Design the plate that hangs a ring gauge on the front of a spindle clamp. 40 a year.

Datum: the middle of the clamp's front face at its lower edge; x to the right, z up.

- Clamp: flat for 30 mm either side, then falling back at 45°; 104 mm high. M4 threads, 8 mm deep, at x = ±12.5, z = 30 and 75. Its own pinch screws at x = 39 must stay reachable.
- Air slide carrying the gauge: 46 mm wide, from z = 66 to 213, centred on x = −57. M4 threads in its back at x = −76 and −38, z = 86 and 193.
- Gauge amplifier: 52 × 36 mm, centred on x = −6, z = 119, held by M3 screws from the front at x = −24 and 12.

The slide pushes with 60 N. Coolant mist and chips reach everything here.

The 60 N acts 57 mm beside the clamp screws, which gives 3.4 N m, or about 33 N on each of the four. Each also takes its quarter of the 60 N, so the two nearest the slide bear about 43 N sideways. Strength is no issue, so the plate follows its neighbours.

It is 8 mm aluminium, milled from both sides and anodised. The outline is a step: a low part on the clamp, and a tall arm to the left exactly as wide as the air slide. The right edge stops at x = 20, clear of the pinch screws. The two inner corners have 7 mm radii for the cutter.

The clamp screws are sunk 4.5 mm from the front. The slide's screws come from behind with their heads standing proud, which works because the clamp falls away there. Two M3 threads go through for the amplifier.

The weak place is the upper arm, where the slide's holes leave only 1.75 mm to the edge.

CAD program (FreeCAD, mm):

```python
"""Probe plate."""

import FreeCAD as App
import Part
from FreeCAD import Vector

BACK = Vector(0, 1, 0)
FRONT = Vector(0, -1, 0)


def both(size):
    return (-size, size)


def grid(xs, ys, zs):
    """Every point of the given coordinates; each is one number or several."""
    many = lambda v: v if isinstance(v, (tuple, list, range)) else (v,)
    return [Vector(x, y, z) for x in many(xs) for y in many(ys) for z in many(zs)]


CLEARANCE = {3: 3.4, 4: 4.5, 5: 5.5, 6: 6.6, 8: 9}
COUNTERBORE = {3: 6.5, 4: 8, 5: 10, 6: 11, 8: 15}
SINK = {3: 3, 4: 4.5, 5: 5.5, 6: 6.5, 8: 9}  # depth of a counterbore that hides the head
CLAMP = (100, 84, 104)
CLAMP_FACE_SCREWS = grid(both(12.5), -CLAMP[1] / 2, (30, 75))
PROBE_PLATE, PROBE_PLATE_THICK = [(-42, 20), (20, 20), (20, 139), (-34, 139), (-34, 213), (-80, 213), (-80, 66), (-42, 66)], 8
PROBE_X = -57
PROBE_SLIDE_Z = 66
PROBE_SLIDE_SCREWS = grid(both(19), 0, (20, 127))
AMPLIFIER_AT, AMPLIFIER_SCREWS = Vector(-6, -PROBE_PLATE_THICK, 119), grid(both(18), 0, 0)


def drilled(points, way, d, depth):
    return [Part.makeCylinder(d / 2, depth, p, way) for p in points]


def screw_holes(points, way, size, through, sink=None):
    """Clearance holes, counterbored for the head unless sink is 0."""
    sink = SINK[size] if sink is None else sink
    holes = drilled(points, way, CLEARANCE[size], through)
    if sink:
        holes += drilled(points, way, COUNTERBORE[size], sink)
    return holes


def pad(points, thickness, radii):
    """A plate from y = 0 to the front; radii rounds the corners that it names by their index."""
    corners = [Vector(x, 0, z) for x, z in points]
    plate = Part.Face(Part.makePolygon(corners + corners[:1])).extrude(FRONT * thickness)
    for index, radius in radii.items():
        middle = corners[index] + FRONT * (thickness / 2)
        edges = [e for e in plate.Edges if e.CenterOfMass.distanceToPoint(middle) < 0.01]
        plate = plate.makeFillet(radius, edges)
    return plate


def probe_plate_screws():
    """Into the clamp, from the front; into the air slide, from behind."""
    return [Vector(p.x, -PROBE_PLATE_THICK, p.z) for p in CLAMP_FACE_SCREWS], [p + Vector(PROBE_X, 0, PROBE_SLIDE_Z) for p in PROBE_SLIDE_SCREWS]


clamp, slide = probe_plate_screws()
part = pad(PROBE_PLATE, PROBE_PLATE_THICK, {3: 7, 7: 7})
holes = screw_holes(clamp, BACK, 4, PROBE_PLATE_THICK)
holes += screw_holes(slide, FRONT, 4, PROBE_PLATE_THICK, 0)
# M3 threads at their major diameter
holes += drilled([AMPLIFIER_AT + p for p in AMPLIFIER_SCREWS], BACK, 3, PROBE_PLATE_THICK)
for hole in holes:
    part = part.cut(hole)

result = part.removeSplitter()
Part.show(result)
```
